A 19 kg battery slides out of our tug on a tray. Once it is half out, the tray wants to tip and its inner end rises. Design the piece that holds it down, one on each side, 1,200 a year.

Take the face of the frame web as datum, with heights from the tray's sole. The web is 5 thick and can be tapped. The tray's side wall lies 2 to 5 from the web and is 30 high. It must slide freely the whole way, and enter from the tail without catching. The battery's flank is 9 from the web, and nothing may touch it.

The web is free from 205 ahead of the stowed battery's middle to 196 behind it. At full draw the wall's inner end is 109 behind that middle and pushes up with 140 N. Hands reach in here during a battery change.

The wall to be held ends 5 mm from the web and the battery starts at 9. A flat bar 6 mm thick covers the whole wall and stays 3 mm off the battery. It is laser-cut from S235 plate and zinc plated, since the tray rubs along it.

The bar is 360 long and 18 high, mounted with its lower edge 1 mm above the tray's wall. Over the last 20 mm at each end that edge slopes up by 9 mm, so an approaching tray is led under it. Both ends are alike, so one part fits left and right. Laser cutting leaves the outline's edges sharp, and hands reach in here, so they are broken by 0.5 mm on both faces before plating. The lower edge stays flat from 0.5 to 5.5 mm off the web, so the bar still covers the whole wall.

Three M4 countersunk screws, 150 apart, go into the web, and their heads lie flush so the battery passes. With 140 N midway between two screws the bar sees 5.3 N m. Its section modulus on edge is 320 mm3, which gives 16 MPa.

The model, in build123d:

```python
"""Hold-down rail. Keeps the drawn tray from tipping; both ends lead its side in.

z = 0 is the face on the web, and y points up. The origin is at the bar's middle,
40 above the tray's sole and 10 behind the stowed battery's middle.
"""

from build123d import *

HOLD_DOWN_L = 360
HOLD_DOWN_H = 18
HOLD_DOWN_T = 6
HOLD_DOWN_SCREWS = (-150, 0, 150)
HOLD_DOWN_BREAK = 0.5  # on the outline's edges, before plating: hands reach in here
CLEAR = {3: 3.4, 4: 4.5, 5: 5.5, 6: 6.6, 8: 9, 10: 11}  # clearance holes


def mirrored(half):
    """The corners of an outline that is symmetric about x = 0."""
    return [*half, *[(-x, *rest) for x, *rest in half[::-1] if x]]


def outline(corners, plane=Plane.XY):
    """A face through corners (x, y) or, rounded, (x, y, radius)."""
    with BuildSketch() as sketch:
        area = sum(a[0] * b[1] - a[1] * b[0] for a, b in zip(corners, [*corners[1:], corners[0]]))
        Polygon(*[c[:2] for c in (corners if area > 0 else corners[::-1])], align=None)
        for x, y, r in (c for c in corners if len(c) > 2 and c[2]):
            fillet(sketch.vertices().sort_by_distance((x, y, 0))[0], r)
    return plane * sketch.sketch


end, h = HOLD_DOWN_L / 2, HOLD_DOWN_H / 2
with BuildPart() as rail:
    with BuildSketch():
        add(outline(mirrored([(end - 20, -h, 10), (end, 0, 2), (end, h, 2)])))
    extrude(amount=HOLD_DOWN_T)
    rims = rail.edges().group_by(Axis.Z)
    chamfer(rims[0] + rims[-1], HOLD_DOWN_BREAK)
    with Locations(*[(x, 0, HOLD_DOWN_T) for x in HOLD_DOWN_SCREWS]):
        CounterSinkHole(CLEAR[4] / 2, 4.5, counter_sink_angle=90)

result = rail.part
```
